- Middle shaft of the two-stage belt drive that lifts a small robot's arm.
- Datum: the arm's middle plane; y along the shaft.
- Three bearings, 8 × 16 × 5, at y −46 to −41, −7.5 to −2.5 and 67 to 72. Each sits in a different plastic housing, and they may be 0.2 mm out of line.
- Small pulley: bore 8, belt centred at y −29, its 3 mm cross pin at y −14.5.
- Large pulley: bore 8, belt centred at y 57, its 3 mm cross pin at y 45, parallel to the first.
- Peak torque between the pulleys: 5.1 N m. Belt pulls: 400 N on the small pulley, about 160 N on the large one.
- Turns both ways; exposed to water-based paint mist.
- 200 a year.

The bearings fix the diameter at 8 mm and the length at 118 mm, flush with the outer two. What remains to decide is the steel, and how the shaft passes the middle bearing.

Torsion alone is mild: 16 × 5,100 / (π × 8³) = 51 MPa, though a cross hole can raise it fourfold at its edge. The three housings matter more. With the middle bearing 0.2 mm off line, a plain 8 mm shaft bends at every turn. That takes 340 N at the middle bearing and makes 32 × 6,500 / (π × 8³) = 129 MPa at the small pulley's pin hole, whose edge raises it about fourfold: I estimate 520 MPa before the belts pull. Common stainless bar, with a fatigue limit near 240 MPa, would crack. 42CrMo4 bar, bought hardened and tempered, stands about 450 MPa and needs no heat treatment here.

That is still 70 MPa too little, so a plain shaft held by all three bearings may crack in this steel too. The shaft therefore runs on the outer two, and a 7 mm neck passes through the middle one, which only holds it until the outer housings are on. The neck has 0.5 mm of room all round; the offset takes 0.2 mm of it and the belts' pull 0.08 mm. On the outer two alone, the belts bend the shaft by 32 × 3,800 / (π × 8³) = 76 MPa at that hole, about 300 MPa at its edge. The torsion's 4 × 51 = 204 MPa peaks 45° further round that edge, so I estimate 100 + √(200² + 204²) = 386 MPa for both together, which 42CrMo4 stands and stainless does not; this is still to be tested. The neck bears less. Its 0.4 mm corner radii at most double the bending of 32 × 3,400 / (π × 7³) = 101 MPa and the torsion of 16 × 5,100 / (π × 7³) = 76 MPa, which makes at most √(202² + 3 × 152²) = 332 MPa.

Pins pass the torque without loosening as set screws can: 5.1 / 0.008 = 640 N on each end of the pin. Both 3 mm holes are drilled in one direction. The bar is faced, chamfered 0.4 mm, necked and ground: to 8 mm at the outer bearings and 7.98 mm between them, since zinc adds 0.01 to 0.016 mm and the pulleys must still slide on. It is then zinc plated against the mist with the bearing seats masked.

CAD program (build123d, mm):

```python
"""Shoulder countershaft. It is built along z, which is the brief's y; z = 0 is the arm's middle plane."""

import math
from build123d import *

CUT = Mode.SUBTRACT
X = Vector(1, 0, 0)
Z = Vector(0, 0, 1)
STANDING = (Align.CENTER, Align.CENTER, Align.MIN)


def at_x(x, spots):
    return [(x, y, z) for y, z in spots]


def at_z(z, spots):
    return [(x, y, z) for x, y in spots]


SPRING_PIN = (3, 16)
FLAT = 0.5
J2_SHAFT_ENDS = (-46, 72)


def facing(point, way, along=None):
    return Plane(point, x_dir=along, z_dir=way).location


def block(xs, ys, zs, mode=Mode.ADD):
    with Locations((min(xs), min(ys), min(zs))):
        Box(*(abs(b - a) for a, b in (xs, ys, zs)), align=Align.MIN, mode=mode)


def rods(d, long, way, points, mode):
    with Locations(*[facing(p, way * math.copysign(1, long)) for p in points]):
        Cylinder(d / 2, abs(long), align=STANDING, mode=mode)


def round_x(d, x0, x1, spots=((0, 0),), mode=Mode.ADD):
    rods(d, x1 - x0, X, at_x(x0, spots), mode)


def round_z(d, z0, z1, spots=((0, 0),), mode=Mode.ADD):
    rods(d, z1 - z0, Z, at_z(z0, spots), mode)


FLAT_LONG = 7
J2_COUNTERSHAFT = (8, J2_SHAFT_ENDS, (), (-14.5, 45))
# Thinner lengths: diameter and ends
PLATED = (7.98, -41, 67)  # between the outer bearings, with room for the zinc under the pulleys
NECK, NECK_CORNER = (7, -8.5, -1.5), 0.4  # clears the middle bearing, which may be 0.2 out of line; radius of its corners


def countershaft(d, ends, flats, holes):
    with BuildPart() as shaft:
        round_z(d, *ends)
        chamfer(shaft.edges().filter_by(GeomType.CIRCLE), 0.4)
        for thinner in (PLATED, NECK):
            round_z(d + 1, *thinner[1:], mode=CUT)
            round_z(*thinner)
        fillet([e for e in shaft.edges().filter_by(GeomType.CIRCLE) if e.radius < NECK[0] / 2 + 0.01], NECK_CORNER)
        for z in flats:
            block((d / 2 - FLAT, d), (-d, d), (z - FLAT_LONG / 2, z + FLAT_LONG / 2), CUT)
        for z in holes:
            round_x(SPRING_PIN[0], -d, d, [(0, z)], CUT)
    return shaft.part


result = countershaft(*J2_COUNTERSHAFT)
```
